Needed 600 times a year: a ring that clamps the rubber seal onto the disc of a water valve and comes off with hand tools. The datum is the disc's flat seat, positive outward. The disc offers a centring land 252 mm across and 12 high, and twelve M10 threads on a 284 mm circle. The seal fills the room from -10 to 0 and has a head between 302 and 318 mm diameter that stands 2.25 mm above the datum. Around it the body's seat narrows at 14.5° a side, from 350 mm at -5 to 344.8 at +5, and the disc swings out of it about a stem 50 mm behind the datum and 3 mm off centre. Water at 10 bar may get under the whole ring.

If water gets under the ring, it lifts with 1.0 × π/4 × (337² − 253.5²) = 39 kN. Twelve M10 bolts at 20 N m give about 10 kN each, 120 kN in all, so the ring stays down.

A flat ring needs no pattern: I cut it from S235 plate, turn both sides, drill it and coat it. It is 12 mm thick, level with the disc's land, and 253.5 mm inside, which leaves room for the coat. It seats directly on the disc, so the seal's room does not depend on bolt torque. A groove 8 wide and 2.5 deep grips the seal's head.

The outside is 337 mm, nearly 4 mm a side clear of the seat's narrow end before coating. The front is bevelled over 7 mm down to 320 mm, because a square corner would swing to within about 1.2 mm of the bare seat.

CAD program (build123d, mm):

```python
"""Retaining ring. Its bolts draw it home on the disc. Seat and clamping faces carry the same coat, so the seal's room stays as turned."""

from build123d import *

DISC_LAND_D = 252
RING_D, RING_FACE_D, RING_T, RING_BEVEL, RING_PLAY = 337, 320, 12, 7, 1.5
RING_CIRCLE, RING_BOLTS = 284, 12
SEAL_HEAD_D = 302
SEAL_HEAD_W = 8
SEAL_HEAD_H = 2.5
CLEARANCE = {3: 3.4, 5: 5.5, 6: 6.6, 8: 9, 10: 11, 12: 13.5}


def outline(points, plane=Plane.XZ):
    """A closed sketch through (u, v) corners; a third number rounds that corner."""
    with BuildSketch() as sketch:
        with BuildLine():
            Polyline(*[p[:2] for p in points], close=True)
        make_face()
        for u, v, radius in (p for p in points if len(p) == 3):
            fillet(sketch.vertices().sort_by_distance((u, v, 0))[0], radius)
    return plane * sketch.sketch


def ring_places(z):
    return [Pos(0, 0, z) * place for place in PolarLocations(RING_CIRCLE / 2, RING_BOLTS, 180 / RING_BOLTS).local_locations]


inner, head = (DISC_LAND_D + RING_PLAY) / 2, SEAL_HEAD_D / 2
with BuildPart() as ring:
    revolve(outline([(inner, 0), (head, 0), (head, SEAL_HEAD_H), (head + SEAL_HEAD_W, SEAL_HEAD_H), (head + SEAL_HEAD_W, 0), (RING_D / 2, 0, 1),
                     (RING_D / 2, RING_T - RING_BEVEL), (RING_FACE_D / 2, RING_T), (inner + 0.5, RING_T), (inner, RING_T - 0.5)]), Axis.Z)
    with Locations(*ring_places(RING_T)):
        Hole(CLEARANCE[10] / 2)

result = ring.part
```
